This is the front half of the cover round a robot's wheeled base. Datum: the floor, and the cross line through the wheel axles, where it meets the rear half. There the rear half is 450 mm wide at its foot, 22 mm up, and its top lies 196 mm up.

- Floor plate: 92 to 112 mm up, 289.5 ahead, 209.5 to each side; M4 spacers stand 12 mm out of its edge, at mid-thickness, 100 either side of centre in front and 101 ahead on the flanks.
- Wheels: axle 80 mm up; a trim ring fills a 192 mm hole.
- Deck posts rise 170 ahead on centre, and 62 ahead, 148 to each side.
- Two castors swivel about points 245 ahead, 155 to each side; their wheels reach 56 mm from there, 37.5 mm up.
- A wall round the scanner's slot stands over the cover from 196.5 mm up. Its inside runs from 210 ahead, 28 to each side, back to 85 ahead, 213.5 to each side; the edge of the cover's top must stay hidden behind it.
- Two scanner posts, 246 ahead and 38 to each side, end 194 mm up; the scanner's lead passes between them.
- Two 16 mm range sensors: 135 mm up, 110 to each side.
- A bonded bumper 15 mm high runs round the foot, and a light strip round each upper corner. The bumper's lead enters on centre, 30 mm up, and each strip's on the flank, 202 ahead and 173.5 mm up.

It must come off forward for service. It takes knocks from furniture. 200 a year.

A cover about 305 mm long and 450 wide, at 200 a year, is a job for thermoforming: ABS, 2 mm thick once formed, on a single-sided tool. The deep draw stretches the sheet to between two and three times its area, so it starts about 5 mm thick. The walls lean in 1 degree toward the top so that the sheet releases, the corners have a 70 mm radius, and the upper edge is rounded at 6 mm.

At the floor plate's height the inside of the wall lies within about 0.1 mm of the spacers, so the screws don't pull it out of shape. Their 4.9 mm holes give an M4 screw room for the scatter of a formed part.

The router cuts the top open behind the scanner's ledge. That opening runs out at the seam, so the cover slides forward past the deck posts. The two half-round wheel openings are routed as well. Between wheel and top opening only a strip about 20 mm high remains at the seam. It is the weak place when the cover is off; once fitted, the trim ring in the wheel opening steadies it.

A castor wheel that points ahead clears the inside of the front wall by only 1.6 mm. When the robot drives forward, the castors trail to the rear, out of the way; just after it has backed up, a knock on the foot can press the wall against a wheel.

Small holes take sensors and leads.

The part in FreeCAD (millimetres):

```python
"""Front skirt. The front (-1) or the rear (1) half; each slides off along x."""

import math
import FreeCAD as App
import Part
from FreeCAD import Vector

X, Y, Z = Vector(1, 0, 0), Vector(0, 1, 0), Vector(0, 0, 1)
BOTH = (-1, 1)
COVER_HOLE = 4.9
BASE_L, BASE_R = 610, 70
BASE_W = 450
SKIN, DRAFT = 2, 1  # wall and draft of the thermoformed covers
SKIRT_Z = 22
SLOT_Z = 196
DECK_TOP = 300
WHEEL_R = 80
ARCH_HOLE_R = 96
BUMPER_Z = 21
LIGHT_Z, LIGHT_H, LIGHT_RUN = 164, 19, 41
LIDAR_X = -246
SKIRT_OPENING = [(-200, 24), (-80, 203), (252, 203)]
GUARD_Y = 110
RANGE_Z = 135
RANGE_D = 16
EDGE_LEAD_Z, EDGE_LEAD_HOLE = BUMPER_Z + 9, 4.5
CHASSIS_Z = 92
CHASSIS_T = 20
FRONT_POSTS = [(LIDAR_X, -38), (LIDAR_X, 38)]
SKIRT_SCREW_Z = CHASSIS_Z + CHASSIS_T / 2
ARCH_SCREW_X = 101
END_SCREW_Y = 100
SEAM = 0.4


def slope(angle):
    return math.tan(math.radians(angle))


def mirrored(half):
    """A half outline with y > 0, closed by its mirror image."""
    return [*half, *((x, -y) for x, y in reversed(half))]


def rods(points, way, d, length):
    return [Part.makeCylinder(d / 2, length, Vector(*p), way) for p in points]


def skirt_inset(z):
    return (z - SKIRT_Z) * slope(DRAFT)


def rounded_plan(z, inset):
    """The base's plan at a height, drawn in by an inset."""
    x, y = BASE_L / 2 - BASE_R, BASE_W / 2 - BASE_R
    corners = [(x, y, 0), (-x, y, 90), (-x, -y, 180), (x, -y, 270)]
    arcs = [Part.makeCircle(BASE_R - inset, Vector(cx, cy, z), Z, a, a + 90) for cx, cy, a in corners]
    edges = []
    for arc, following in zip(arcs, arcs[1:] + arcs[:1]):
        edges += [arc, Part.makeLine(arc.Vertexes[-1].Point, following.Vertexes[0].Point)]
    return Part.Wire(edges)


def rounded_tub(z0, top, edge, wall, past):
    """The base's plan, drafted upward from z0 to a flat top with a rounded rim."""
    levels = (z0 - past, top - wall)
    tub = Part.makeLoft([rounded_plan(z, wall + skirt_inset(z)) for z in levels], True, True)
    rim = [e for e in tub.Edges if e.CenterOfMass.z > top - wall - 0.01]
    return tub.makeFillet(edge - wall, rim)


def skirt_body(wall=0, past=0):
    return rounded_tub(SKIRT_Z, SLOT_Z, 6, wall, past)


LIGHT_HOLE = (-(BASE_L / 2 - BASE_R) + LIGHT_RUN - 8, BASE_W, LIGHT_Z + LIGHT_H / 2)

skirt = skirt_body().cut(skirt_body(SKIN, 5))

# Keeps what lies in front of the seam
skirt = skirt.common(Part.makeBox(BASE_L, 2 * BASE_W, DECK_TOP, Vector(-BASE_L - SEAM / 2, -BASE_W, 0)))

# The top opening and the two wheel openings
corners = [Vector(x, y, SLOT_Z - SKIN - 1) for x, y in mirrored(SKIRT_OPENING)]
opening = Part.Face(Part.makePolygon(corners + corners[:1])).extrude(Z * 100)
uprights = [e for e in opening.Edges if e.BoundBox.ZLength > 50]
cuts = [opening.makeFillet(12, uprights)]
cuts += rods([(0, -BASE_W, WHEEL_R)], Y, 2 * ARCH_HOLE_R, 2 * BASE_W)

# Screw holes and the lead of the bumper edge
cuts += rods([(-ARCH_SCREW_X, BASE_W, SKIRT_SCREW_Z)], -Y, COVER_HOLE, 2 * BASE_W)
cuts += rods([(-BASE_L / 2, side * END_SCREW_Y, SKIRT_SCREW_Z) for side in BOTH], X, COVER_HOLE, 10)
cuts += rods([(-BASE_L / 2, 0, EDGE_LEAD_Z)], X, EDGE_LEAD_HOLE, 10)

# Range sensors, square to the drafted front wall
out = Vector(-1, 0, slope(DRAFT)).normalize()
for side in BOTH:
    place = Vector(-(BASE_L / 2 - skirt_inset(RANGE_Z)), side * GUARD_Y, RANGE_Z)
    cuts.append(Part.makeCylinder(RANGE_D / 2, 5, place + out, -out))

# Lidar posts and lead, lights
cuts += rods([(x, y, SLOT_Z) for x, y in FRONT_POSTS], -Z, COVER_HOLE, 5)
cuts += rods([(LIDAR_X, 0, SLOT_Z)], -Z, 16, 5)
cuts += rods([LIGHT_HOLE], -Y, 7, 2 * BASE_W)

for tool in cuts:
    skirt = skirt.cut(tool)

result = skirt.removeSplitter()
Part.show(result)
```
